In the nose of a toy quadcopter, an air inlet on the left side needs a cover that lets cooling air through and keeps fingers out. Seen from the front, with the opening's lower inner corner as zero, the other corners lie at (10.8, −2.3), (12.9, 4.4), (9.8, 8.0) and (0, 4.9) mm, with radii of 0.6 to 0.8 mm; 4.8 mm behind the nose's front face the opening is 0.1 mm smaller all round and ends on a ledge about 0.8 mm wide. It sees only the light push of a finger and dry outdoor air, it is in plain view, and 200,000 a year are wanted.

Air needs open slots and the outline comes from the nose, so the free choices are the pattern and the thickness. The grille is a flat plate of black ABS, 1.1 mm thick, injection moulded and glued to the ledge. Its edge stays 0.2 mm inside the nominal outline, which leaves it about 0.7 mm of ledge to sit on.

Seven upright slots go right through, 0.55 mm wide at 1.6 mm pitch. That leaves bars about 1 mm wide, which a moulding fills easily, and gaps no finger enters. The slots stop 1.2 mm inside the outline, so a closed frame covers the ledge and the glue.

Four level grooves, only 0.2 mm deep, cross the front and make it look like a mesh without cutting the bars. The sides have 1° of draft toward the front. The gate is on the inner edge.

The part in build123d (millimetres):

```python
"""Left grille. The opening's lower inner corner is at x = 13.2, z = 39.3; z is up, the grille's front looks to -y, and the nose's front face is at y = -75."""

import math
from functools import cache
from build123d import *

DRAFT = 1.0
MOUTH = [(13.2, 39.3, 0.6), (24.0, 37.0, 0.6), (26.1, 43.7, 0.8), (23.0, 47.3, 0.8), (13.2, 44.2, 0.6)]
GRILLE_Y, GRILLE_T = -71.3, 1.1
GRILLE_PITCH, GRILLE_SLOT, GRILLE_SLOTS, GRILLE_ROWS, GRILLE_GROOVE = 1.6, 0.55, 7, 4, 0.2
ALONG_Y = Plane(origin=(0, 0, 0), x_dir=(1, 0, 0), z_dir=(0, -1, 0))  # points are (x, z), height is -y


def lean(height, angle=DRAFT):
    return abs(height) * math.tan(math.radians(angle))


def rect(x0, x1, y0, y1, r=0):
    return [(x0, y0, r), (x1, y0, r), (x1, y1, r), (x0, y1, r)]


def corners(points):
    """Each corner of an outline, with the directions in and out, and its radius."""
    at = [Vector(p[0], p[1]) for p in points]
    return [(b, (b - a).normalized(), (c - b).normalized(), p[2] if len(p) > 2 else 0) for a, b, c, p in zip(at[-1:] + at, at, at[1:] + at[:1], points)]


def inset(points, d):
    """The outline moved inward by d."""
    way = math.copysign(1, sum(a[0] * b[1] - a[1] * b[0] for a, b in zip(points, [*points[1:], points[0]])))
    out = []
    for at, u, v, r in corners(points):
        moved = at + Vector(-u.Y - v.Y, u.X + v.X) * (way * d / (1 + u.dot(v)))
        out.append((moved.X, moved.Y, r and max(r - d * way * math.copysign(1, u.cross(v).Z), 0.2)))
    return out


def outline(points, z=0, plane=Plane.XY):
    """A closed wire through points (x, y) or (x, y, corner radius), at height z over the plane."""
    ends, edges, up = [], [], Vector(0, 0, z)
    for at, u, v, r in corners(points):
        half = math.radians(u.get_angle(v)) / 2
        back = r * math.tan(half)
        ends.append((at - u * back + up, at + (v - u).normalized() * (r / math.cos(half) - r) + up if r else None, at + v * back + up))
    for (a, middle, b), following in zip(ends, ends[1:] + ends[:1]):
        edges += [Edge.make_three_point_arc(a, middle, b)] if middle else []
        edges.append(Edge.make_line(b, following[0]))
    return plane.from_local_coords(Wire(edges))


def prism(points, z0, z1, draft=0, plane=Plane.XY):
    """The outline at z0, drawn to z1 and narrowing by the draft on the way."""
    if not draft:
        return Solid.extrude(Face(outline(points, z0, plane)), plane.z_dir * (z1 - z0))
    return Solid.make_loft([outline(points, z0, plane), outline(inset(points, lean(z1 - z0, draft)), z1, plane)], ruled=True)


def block(x0, x1, y0, y1, z0, z1):
    return prism(rect(x0, x1, y0, y1), z0, z1)


@cache
def make_left_grille():
    with BuildPart() as grille:
        add(prism(inset(MOUTH, 0.2), -GRILLE_Y - GRILLE_T, -GRILLE_Y, DRAFT, ALONG_Y))
        field = prism(inset(MOUTH, 1.2), 60, 80, 0, ALONG_Y)
        slots = [MOUTH[0][0] + GRILLE_PITCH * (k + 1) for k in range(GRILLE_SLOTS)]
        add([block(x - GRILLE_SLOT / 2, x + GRILLE_SLOT / 2, -80, -60, 30, 50).intersect(field).solid() for x in slots], mode=Mode.SUBTRACT)
        rows = [MOUTH[0][1] + GRILLE_PITCH * (k + 0.3) for k in range(GRILLE_ROWS)]
        add([block(0, 30, -80, GRILLE_Y + GRILLE_GROOVE, z - GRILLE_SLOT / 2, z + GRILLE_SLOT / 2).intersect(field).solid() for z in rows], mode=Mode.SUBTRACT)
    return grille.part


result = make_left_grille()
```
